A screen and a fold-down keyboard share a shallow sheet-metal box, open at the front and hinged at one side. A hand leaning on the keyboard twists it. This part must stiffen its lower edge.

Datum: the inner face of the box's back, and the box's underside.

1. The box is of 1.5 mm sheet, 450 mm wide inside and 484 high. Its bottom reaches 44.5 mm forward of the datum. The inside corners between back and sides are rounded by 1.5 mm.
2. The load is 150 N, 153 mm in front of the back: 23 N·m about a level line along the back.
3. The keyboard's swinging ears come within 21 mm of the back.
4. Cables leave the box from 84 mm up.
5. It is welded in. 150 a year.

An open sheet box has almost no resistance to twist. Back, top and bottom together give about 700 mm⁴, and 23 N·m over 450 mm would turn it by some 11°. Thicker sheet would have to be about 5 mm to match a tube, and would add weight to the hinges. Closing a tube helps at once.

So the part is an angle of 1.5 mm DC01 over the full inside width. Its front leg stands on the box's bottom and its top leg runs back to the rear wall, 40 mm up. With those two walls it encloses 18 x 38.5 mm. The tube's stiffness is 4 x 693² x 1.5/113 = 25,500 mm⁴, and the twist falls to about 0.3°.

The front face stands 18 mm from the back, just behind the sweep of the ears, and the top stays well under the cables. The two rear corners are bevelled by 1.5 mm to clear the box's rounded corners. It is laser cut, bent once, welded in and coated with the box.

The part in build123d (millimetres):

```python
"""Box beam. x counts from its middle, y from the hinge pin's axis, z from the box's underside.

The inner face of the box's back lies at y = -7.
"""

from build123d import *

Z = Vector(0, 0, 1)
T = 1.5
BOX_X = (-456, -3)
BOX_Y = (-75, -5.5)
BOX_W = BOX_X[1] - BOX_X[0]
BOX_BEAM = (-25, 40)  # its front and top


def folded(points, t=T):
    """The section of a bent sheet. One face follows the points, and the metal lies to their left."""
    line = [Vector(*p) for p in points]
    ways = [(b - a).normalized() for a, b in zip(line, line[1:])]
    left = [Z.cross(way) for way in ways]
    other = [p + (a + b) * (t / (1 + a.dot(b))) for p, a, b in zip(line, left[:1] + left, left + left[-1:])]
    with BuildSketch() as section:
        Polygon(*[(p.X, p.Y) for p in line + other[::-1]], align=None)
        for k in range(1, len(line) - 1):
            radii = (2 * t, t) if ways[k - 1].cross(ways[k]).Z > 0 else (t, 2 * t)
            for corner, radius in zip((line[k], other[k]), radii):
                fillet(section.vertices().sort_by_distance(corner)[0], radius)
    return section.sketch


front, top = BOX_BEAM
with BuildPart() as beam:
    extrude(Plane.YZ * folded([(BOX_Y[1] - T, top), (front, top), (front, T)]), BOX_W / 2 - T, both=True)
    chamfer(beam.edges().filter_by(Axis.Z).group_by(Axis.Y)[-1], T)

result = beam.part
```
